Please design the 600 V winding for one leg of a 45 kVA transformer. It carries 25 A at 5 V a turn, and needs taps for 570, 585, 600, 615 and 630 V.

Measure from the leg's axis at mid-height, in mm. The winding goes over an insulating ring 210.5 deep and 139 wide, with corners of radius 29; it reaches from 102 behind the axis to 108.5 in front. At the front, the start lead and its insulation add 3; the lead's bare face, 9 wide, is at 110.5 and meets the first turn at the bottom. Winding height is 212.

Partitions stand 93.5 to either side, and a 1 thick band goes over the winding. In front, resin ends at 144 and must cover the coil by 10. The tap leads are brazed on between 162.5 and 180.5, on the centreline, at heights -23.4, 0, 23.4, 46.8 and 70.2. Brazing heat must stay 30 away from the coil. It will be varnished and potted. 900 a year.

Five voltages at 5 V a turn mean taps at 114, 117, 120, 123 and 126 turns. Enamelled copper strip, 7.5 x 3.75, gives 28 mm² and 25/28 = 0.9 A/mm².

It is wound in five layers of up to 26 turns at 7.8 pitch, with aramid paper between, since neighbouring layers differ by up to 2 x 26 x 5 = 260 V. The build is 21. Half the width is then 90.5, and the front is at 132.5, with 11.5 of resin over it.

Four layers hold 104 turns, so every tap falls in the outermost one, where it can be reached. Three turns at 7.8 give the 23.4 spacing. At each tap the strip is drawn out 48 in a hairpin loop. The conductor is never cut, and the brazed joint takes only the last 18 of the loop, 30 from the coil.

At the bottom of the bore, a step 1 deep and 9 wide brings the first turn's end onto its lead.

CAD program (CadQuery, mm):

```python
"""Primary winding. At each tap the strip is drawn out of the outer layer in a hairpin loop, so that no joint is made on the coil."""

import cadquery as cq

VOLTS_A_TURN = 5
PRIMARY_VOLTS = 600
CASE_H = 450
FOOT_H = 80
MID_Z = FOOT_H + CASE_H / 2
LEG_W = 85
STACK = 150
WINDOW_H = 240
PAD_T, END_MARGIN = 6, 8
TUBE_H = WINDOW_H - 2 * PAD_T
WINDING_H = TUBE_H - 2 * END_MARGIN
WEDGE_T = 2
FORMER_T, FORMER_R = 2, 4
SECONDARY_T = 19.5
BARRIER_T = 1.5
SHIELD_T = 0.5
PRIMARY_T, PRIMARY_STRIP, TURN_PITCH, LAYER_TURNS = 21, (7.5, 3.75), 7.8, 26  # five layers; the first and the last run upward
TAPS, TAP_TURNS, NOMINAL_TURNS = 5, 3, PRIMARY_VOLTS // VOLTS_A_TURN  # 570 to 630 V in steps of 2.5%
BAR_T = 3
LEAD_W, LEAD_T = 9, 2  # primary leads; slim, so that they bring little heat to their lugs
LEAD_PAD_T = 1
LOOP_L = 48
TAIL_T = 0.5
SECONDARY_AT = WEDGE_T + FORMER_T
INNER_BARRIER_AT = SECONDARY_AT + SECONDARY_T
SHIELD_AT = INNER_BARRIER_AT + BARRIER_T
OUTER_BARRIER_AT = SHIELD_AT + SHIELD_T
PRIMARY_AT = OUTER_BARRIER_AT + BARRIER_T
SHIELD_BULGE = 2 * BAR_T
PRIMARY_BULGE = SHIELD_BULGE + TAIL_T + LEAD_T + LEAD_PAD_T
PRIMARY_BORE_X = STACK / 2 + PRIMARY_AT + PRIMARY_BULGE
TAP_Z = MID_Z + (NOMINAL_TURNS % LAYER_TURNS - LAYER_TURNS / 2) * TURN_PITCH
TAP_PITCH = TAP_TURNS * TURN_PITCH


def coil_block(out, bulge, height):
    """A block with the outline of a turn at the distance out from the leg, which stands off by bulge over the leads at the front."""
    return (
        cq.Workplane("XY")
        .box(STACK + 2 * out + bulge, LEG_W + 2 * out, height)
        .edges("|Z")
        .fillet(FORMER_R + out - WEDGE_T)
        .translate((bulge / 2, 0, 0))
    )


def coil_layer(start, build, bulge, height):
    return coil_block(start + build, bulge, height).cut(coil_block(start, bulge, height))


TAP_ZS = [TAP_Z + (k - TAPS // 2) * TAP_PITCH for k in range(TAPS)]

wide, thick = PRIMARY_STRIP
winding = coil_layer(PRIMARY_AT, PRIMARY_T, PRIMARY_BULGE, WINDING_H)

# the first turn's end lies on its lead
winding = winding.union(
    cq.Workplane("XY", origin=(PRIMARY_BORE_X - LEAD_PAD_T / 2, 0, -WINDING_H / 2))
    .box(LEAD_PAD_T, LEAD_W, wide, centered=(True, True, False))
)

loop_x = PRIMARY_BORE_X + PRIMARY_T + LOOP_L - (LOOP_L + thick) / 2
for z in TAP_ZS:
    winding = winding.union(
        cq.Workplane("XY", origin=(loop_x, 0, z - MID_Z))
        .slot2D(LOOP_L + thick, 2 * thick)
        .extrude(wide / 2, both=True)
    )

result = winding
```
